Two identical pistons face each other in one bore. Air let in between them drives them apart, and each pushes a lever that closes a gripper jaw.

Distances are from the bore's middle, along its axis:
- Bore: 12 H7, hard anodised aluminium, greased, full size out to 11.5 mm.
- Air enters at the middle through a 2.5 mm hole, which the seal must never cross. The pistons must not shut off the air when the jaws are open.
- Lever: an aluminium nose of 4 mm radius, 8 mm wide. It touches the piston's outer end 1 to 2 mm off the axis, and moves from 8 mm (open) to 12.5 mm (closed).
- Seal: a bought lip ring, 12 × 7 × 2.55 mm.
- Pressure is 2.5 to 8 bar, so up to 90 N; 5 to 60 °C; up to 3 strokes a second.

Make 3,000 a year.

Acetal runs well on a greased anodised bore and turns quickly from rod, with skirt and seal groove cut in one chucking so that they run true.

The piston is 7.7 mm long, which puts its inner end 0.3 mm from the middle when open. A 5 mm boss, 0.5 mm high, stands on that end. It keeps a space open around it, so air can always spread over the piston.

Next come a 1.2 mm flange, a 3 mm groove with a 7 mm floor for the ring, and a 3 mm skirt. The groove starts 2 mm from the middle, clear of the feed hole's edge at 1.25 mm. At full stroke it ends at 9.5 mm, still inside the bore, and about 6 mm of the piston is guided.

The diameter is 11.85 mm. A 40 °C rise swells it by about 0.05 mm, within the 0.15 mm of play.

The outer end is flat, so the rounded nose bears along a line and not at a point.

The part in CadQuery (millimetres):

```python
"""Piston, along z from its inner end, which is 0.3 from the bore's middle when the jaws are open; +z points outward, to the lever."""

import cadquery as cq

LEAD_IN = 0.3                   # chamfer on the flange's inner edge and the skirt's outer edge
BORE_D = 12
PISTON_D = BORE_D - 0.15        # flange and skirt both guide it; the play leaves room for acetal to swell
STUB_D, STUB_L = 5, 0.5         # keeps a chamber open under the feed drilling
FLANGE_L, SKIRT_L = 1.2, 3      # jaws closed, 6 of its length is still guided and the lever bears 1 beyond the bore
GROOVE_D, GROOVE_W = 7, 3       # housing of a 12 x 7 x 2.55 pneumatic lip ring
GROOVE_Z = STUB_L + FLANGE_L
PISTON_L = GROOVE_Z + GROOVE_W + SKIRT_L


turned = (
    cq.Workplane("XY", origin=(0, 0, STUB_L))
    .circle(PISTON_D / 2)
    .extrude(PISTON_L - STUB_L)
    .edges("%CIRCLE")
    .chamfer(LEAD_IN)
    .faces("<Z")
    .workplane()
    .circle(STUB_D / 2)
    .extrude(STUB_L)
)
groove = (
    cq.Workplane("XY", origin=(0, 0, GROOVE_Z))
    .circle(BORE_D)
    .circle(GROOVE_D / 2)
    .extrude(GROOVE_W)
)
piston = turned.cut(groove)

result = piston
```
